Floor of a six-wheeled indoor robot's chassis; 1,000 a year. Datum midway between the drive wheels, y rearward, mm.

- Castor stems M10 at (±130, ±182), each pushing up 200 N.
- Posts on M8 screws at (±197, ±118), each pressing down 200 N, clocked by a 4 mm pin 8.3 outboard.
- Wheel forks below at (±166, -98): four M5 at ±8, ±10 and two 4 mm pins at ±10 along y. They keep the wheels parallel.
- Side channels above: M5 at (±137, ±40) and (±137, ±75).
- Passing up through it: tyres and brake drums from x = 189 outward, y -95 to 85; arms and the brakes' hand releases from x = 147, y -74 to 34; a 7 mm motor lead at x = 130, y = 0.
- Battery stops: tongues 30 x 3 at y = 0 and 220.
- Battery tunnel above: M4 at (±85, 48) and (±85, 172).
- Service panel's two jambs above: M5 at (±106, 220) and (±106, 232).
- Bumper rail below, its M4 screws put in from above: (±60, -234), (±170, -223) and (±232, -156). Its 3 mm lead comes up at (-205, -165) through a grommet for a 14 mm hole.
- Brackets for the skirt's hem below: M4 at (±232, ±111).

Electronics and two downward loudspeakers at (±100, 128) screw on from above. Room inside the shell is 510 x 500. The floor below is wet.

Everything is located from this one plate, so I want it flat, stiff and cut in one go. It is 5 mm mild steel, laser cut to 496 x 486 with 128 corner radii, then tapped, reamed for the eight 4 mm pins, and zinc plated against mop water.

The openings step inward on each side: from x = 185 for tyre and brake drum, 144.5 for arm and brake release, and 120 for the motor lead. Their corners are rounded to 4 mm. That leaves a waist of 240 mm, and 209 where a battery slot crosses it.

The castors lift at 182 and the posts press at 118, so the waist sees 400 N x (182 - 118) mm = 25.6 N m. Its section modulus is 209 x 5² / 6 = 871 mm³, which gives 29 MPa, low for this steel. Threads are cut in the plate itself, so boxes inside can be changed from above without holding nuts underneath.

The model, in build123d:

```python
"""Bottom plate."""

from build123d import *

SIDES = (1, -1)  # left, right
CORNERS = ((1, -1), (-1, -1), (1, 1), (-1, 1))  # front left, front right, rear left, rear right
CLEAR = {3: 3.4, 4: 4.5, 5: 5.5, 6: 6.6, 8: 9, 10: 11}  # ISO 273 clearance holes
BASE_W, BASE_L, BASE_R = 520, 510, 140
SERVICE_SCREW = (106, 34)
JAMB_SCREW_YS = (220, 232)
CASTOR = (130, 182)
PLATE_T = 5
PLATE_INSET = 12
WHEEL_BAY_X, WHEEL_BAY_L = 185, 196
ARM_BAY = (144.5, -79, 38)  # inner edge, front, back
LEAD_BAY_W = 50
WALL_X = 120
WALL_FOOT_SCREWS = [(137, y) for y in (-75, -40, 40, 75)]
POST = (197, 118)
DOWEL = (4, 10)
POST_DOWEL_R = 8.3
GUARD_T = 3
HEM_TAB_SCREW = (232, 111)
BUMPER_BAR = 10
BUMPER_INSET = 16
BUMPER_SCREW_X = 60
BUMPER_SCREW_ANGLES = (25, 70)
GROMMET_HOLE = 14
GROMMET = (-205, -165)
ARM_X = 166
PIVOT_Y = -98
FORK_SCREW = (8, 10)
BATTERY = (136, 210, 74)
BATTERY_Y = 110
PAD_T = 5
PAD_SQUEEZE = 1.5
TUNNEL_SCREW = (85, 62)
STOP_SLOT = (31, 5.5)
DRIVER_Y = -160
DRIVER_SCREW = (70, 35)
FUSE_BOX_AT = (96, -7)
FUSE_SCREW_Y = 33
CONTACTOR_AT = (94, -78)
CONTACTOR_SCREW_Y = 24
SENSE_FUSE_AT = (119, -126)
SENSE_FUSE_SCREW_Y = 17
BOARD_SCREW = (83, 45)
COMPUTER_Y = -54
COMPUTER_SCREW = (62, 30)
SPEAKER = (100, 128)
SPEAKER_PITCH = 42
SPEAKER_HOLE = 46


def four(x, y, y0=0):
    return [(sx * x, y0 + sy * y) for sx, sy in CORNERS]


def pair(x, y):
    return [(s * x, y) for s in SIDES]


def both_sides(points):
    return [(s * x, y) for s in SIDES for x, y in points]


def rounded(width, length, radius, z=0):
    with BuildSketch(Plane.XY.offset(z)) as outline:
        RectangleRounded(width, length, radius)
    return outline.sketch


def footprint(inset, z=0):
    return rounded(BASE_W - 2 * inset, BASE_L - 2 * inset, BASE_R - inset, z)


def bottom_plate_taps():
    return {3: speaker_screws() + four(*BOARD_SCREW, DRIVER_Y), 4: case_screws() + four(*TUNNEL_SCREW, BATTERY_Y) + four(*HEM_TAB_SCREW), 5: jamb_screws()}


def case_screws():
    ends = [(x, y + s * reach) for (x, y), reach in ((FUSE_BOX_AT, FUSE_SCREW_Y), (CONTACTOR_AT, CONTACTOR_SCREW_Y), (SENSE_FUSE_AT, SENSE_FUSE_SCREW_Y)) for s in SIDES]
    return four(*DRIVER_SCREW, DRIVER_Y) + four(*COMPUTER_SCREW, COMPUTER_Y) + ends


def dowels():
    return four(ARM_X, FORK_SCREW[1], PIVOT_Y) + four(POST[0] + POST_DOWEL_R, POST[1])


def round_the_corner(inset, angle):
    """A point on the front left corner, so many degrees from straight ahead."""
    return Vector(BASE_W / 2 - BASE_R, BASE_R - BASE_L / 2) + Vector(0, inset - BASE_R).rotate(Axis.Z, angle)


def bumper_screws():
    middle = BUMPER_INSET + BUMPER_BAR / 2
    return both_sides([(BUMPER_SCREW_X, middle - BASE_L / 2)] + [tuple(round_the_corner(middle, angle))[:2] for angle in BUMPER_SCREW_ANGLES])


def jamb_screws():
    return both_sides([(SERVICE_SCREW[0], y) for y in JAMB_SCREW_YS])


def speaker_screws():
    return both_sides([(SPEAKER[0] + x, y) for x, y in four(SPEAKER_PITCH / 2, SPEAKER_PITCH / 2, SPEAKER[1])])


def fork_screws():
    return both_sides([(ARM_X + x, y) for x, y in four(*FORK_SCREW, PIVOT_Y)])


TUNNEL_L = BATTERY[1] + 2 * (PAD_T - PAD_SQUEEZE)

inner, front, back = ARM_BAY
with BuildPart() as plate:
    with BuildSketch() as outline:
        add(footprint(PLATE_INSET))
        for s in SIDES:  # bays for the wheel, the arm and the motor's lead
            for x, y0, y1 in ((WHEEL_BAY_X, -WHEEL_BAY_L / 2, WHEEL_BAY_L / 2), (inner, front, back), (WALL_X, -LEAD_BAY_W / 2, LEAD_BAY_W / 2)):
                with Locations((s * (x + BASE_W / 4), (y0 + y1) / 2)):
                    Rectangle(BASE_W / 2, y1 - y0, mode=Mode.SUBTRACT)
        fillet(outline.vertices().filter_by(lambda v: abs(v.Y) <= WHEEL_BAY_L / 2 + 0.1), 4)
        with Locations(*[(0, BATTERY_Y + s * (TUNNEL_L / 2 + GUARD_T - STOP_SLOT[1] / 2)) for s in SIDES]):
            RectangleRounded(*STOP_SLOT, 0.5, mode=Mode.SUBTRACT)
        for d, points in ((CLEAR[8], four(*POST)), (CLEAR[10], four(*CASTOR)), (CLEAR[5], both_sides(WALL_FOOT_SCREWS) + fork_screws()),
                          (CLEAR[4], bumper_screws()), (DOWEL[0], dowels()), (SPEAKER_HOLE, pair(*SPEAKER)), (GROMMET_HOLE, [GROMMET]), *bottom_plate_taps().items()):
            with Locations(*points):
                Circle(d / 2, mode=Mode.SUBTRACT)
    extrude(amount=PLATE_T)

result = plate.part
```
